- One of two identical slides under a drone's cargo box; the left one is turned over.
- Datum: the middle of the box's floor; x outward, y to the rear, which is the way in.
- Screwed under the floor with M3 at x = 107, y = 0 and ±115. The floor is flat out to x = 112.
- Runs in a nylon groove 2.4 mm high, from x = 128 to 134.5. The groove ends at y = 145, and the slide's rear end must meet it there.
- A sprung pin, 4 mm thick, stands in the right groove at y = -60 with its tip at x = 130. It retracts 5 mm. It must be pushed back by the slide going in, and then lock it.
- Load: 25 N up from the groove in a hard landing.
- Rain and grit; 120 a year.

Everything this slide does happens in one plane, so it is a flat laser-cut strip of 1.52 mm 6061: 33 mm wide, from x = 101 to 134, and 290 mm long. It has 0.9 mm of play in the groove's height and 0.5 mm at its edge, which leaves room for some grit.

The rear outer corner tapers by 4.5 mm over 18 mm. That brings the leading edge to x = 129.5, just inside the pin's tip, so the slope pushes the pin back and also helps the box find its groove. When the rear end meets the groove's end, the pin drops 4 mm into a notch 5 mm wide and 5 mm deep.

Two slots of 98 x 18 mm save weight. The 94 mm of metal left beside them takes 25 N at 19 mm from the floor's flat edge: 475 / 36 = 13 MPa. The outline and holes read the same from both faces, so one piece serves both sides. The left one's notch simply stays empty.

The part in FreeCAD (millimetres):

```python
"""Runner: the right slide. x and y as in the brief; z = 0 is the middle of its thickness, 0.76 under the box's floor."""

import FreeCAD as App
import Part
from FreeCAD import Vector

M3_CLEAR = 3.4
RUNNER_T = 1.52
RUNNER_FROM = 101
RUNNER_W = 33
RUNNER_L = 290
RUNNER_X, RUNNER_HOLES, BOX_LOCK_Y, RUNNER_NOTCH, RUNNER_SLOT = 107, (-115, 0, 115), -60, (5, 5), (114.5, 98, 18)
RUNNER_TAPER = (4.5, 18)  # the tail finds the guide, and pushes the plunger back
CHAMFER = 2


def prism(wire):
    return Part.Face(wire).extrude(Vector(0, 0, RUNNER_T))


def slot(x, y, length, width):
    """A slot along y, round at both ends."""
    r, h = width / 2, (length - width) / 2
    a, b = Vector(x + r, y - h, bottom), Vector(x + r, y + h, bottom)
    c, d = Vector(x - r, y + h, bottom), Vector(x - r, y - h, bottom)
    return prism(Part.Wire([
        Part.LineSegment(a, b).toShape(),
        Part.Arc(b, Vector(x, y + h + r, bottom), c).toShape(),
        Part.LineSegment(c, d).toShape(),
        Part.Arc(d, Vector(x, y - h - r, bottom), a).toShape(),
    ]))


(wide, deep), edge, half = RUNNER_NOTCH, RUNNER_FROM + RUNNER_W, RUNNER_L / 2
bottom = -RUNNER_T / 2

corners = [
    (RUNNER_FROM + CHAMFER, half),
    (RUNNER_FROM, half - CHAMFER),
    (RUNNER_FROM, -half + CHAMFER),
    (RUNNER_FROM + CHAMFER, -half),
    (edge - CHAMFER, -half),
    (edge, -half + CHAMFER),
    (edge, half - RUNNER_TAPER[1]),
    (edge - RUNNER_TAPER[0], half),
]
runner = prism(Part.makePolygon([Vector(x, y, bottom) for x, y in corners + corners[:1]]))

cuts = [Part.makeBox(2 * deep, wide, RUNNER_T, Vector(edge - deep, BOX_LOCK_Y - wide / 2, bottom))]
cuts += [slot(RUNNER_SLOT[0], y / 2, *RUNNER_SLOT[1:]) for y in RUNNER_HOLES[::2]]
cuts += [Part.makeCylinder(M3_CLEAR / 2, RUNNER_T, Vector(RUNNER_X, y, bottom)) for y in RUNNER_HOLES]

result = runner.cut(cuts)
Part.show(result)
```
